- Holds a welder's brass torch socket in the front panel and insulates it; the socket is live at about 32 V.
- Datum: the panel's front face, on the socket's axis.
- Panel: 1.2 mm steel, 38.6 mm hole, three 3.2 mm pilot holes on an 80 mm circle at 90°, 210° and 330°.
- Socket: 33 mm across from 10 mm behind the face to 14 mm in front. It has two radial 3 mm holes for locking, 6 mm behind the face at 45° and 225°.
- The torch's ring nut, 39 mm across at its end, comes to 18 mm from the face.
- Loads: 200 N outward pull, and the torque of a hand-tightened ring nut.
- 3,000 a year.

The flange needs insulation all the way through the panel, so a sleeve 2.2 to 3 mm thick runs from 10 mm behind the face to 14 mm in front. That stops 4 mm short of the ring nut. A 96 mm disc, 3 mm thick, spreads the pull over three screws.

Glass-filled nylon insulates and holds its shape under load. It is moulded, and the thick cone between sleeve and disc is cored from behind so that the walls stay near 3 mm. The bore opens from 33.15 to 33.6 mm toward the front as draft.

Spring pins through the sleeve lock the socket against both pull and torque. At 200 N two 3 mm pins bear on 2 × 3 × 1.9 = 11.4 mm² of nylon, about 18 MPa. Their holes are drilled in a jig after moulding, which saves two slides in the mould.

The part in OpenSCAD (millimetres):

```openscad
// Socket flange.

$fn = 96;

CLEAR = 4.5;
SOCKET_PCD = 80;
SOCKET_SCREWS = [for (a = [90, 210, 330]) SOCKET_PCD / 2 * [cos(a), sin(a)]];
SOCKET_BACK = -10;
eps = 0.01;

// Revolves (diameter, z) points about z.
module turned(profile) {
    rotate_extrude($fn = 192)
        polygon([for (p = profile) [p[0] / 2, p[1]]]);
}

SOCKET_PINS = [0, 0, -6];  // they take the ring nut's torque and the torch's pull

module socket_flange_blank() {
    difference() {
        turned([
            [33.15, SOCKET_BACK], [37.6, SOCKET_BACK], [38, 0], [38.4, 8],
            [40.4, 8], [47, 0], [96, 0], [95.6, 3], [52, 3],
            [43, 11], [39.6, 11], [39, 14], [33.6, 14]
        ]);
        for (p = SOCKET_SCREWS)
            translate([p[0], p[1], -eps])
                cylinder(d = CLEAR, h = 3 + 2 * eps);
    }
}

module pins() {
    translate(SOCKET_PINS)
        rotate([0, 90, 45])
            cylinder(d = 3, h = 2 * (18.5 + 1), center = true);
}

difference() {
    socket_flange_blank();
    pins();
}
```
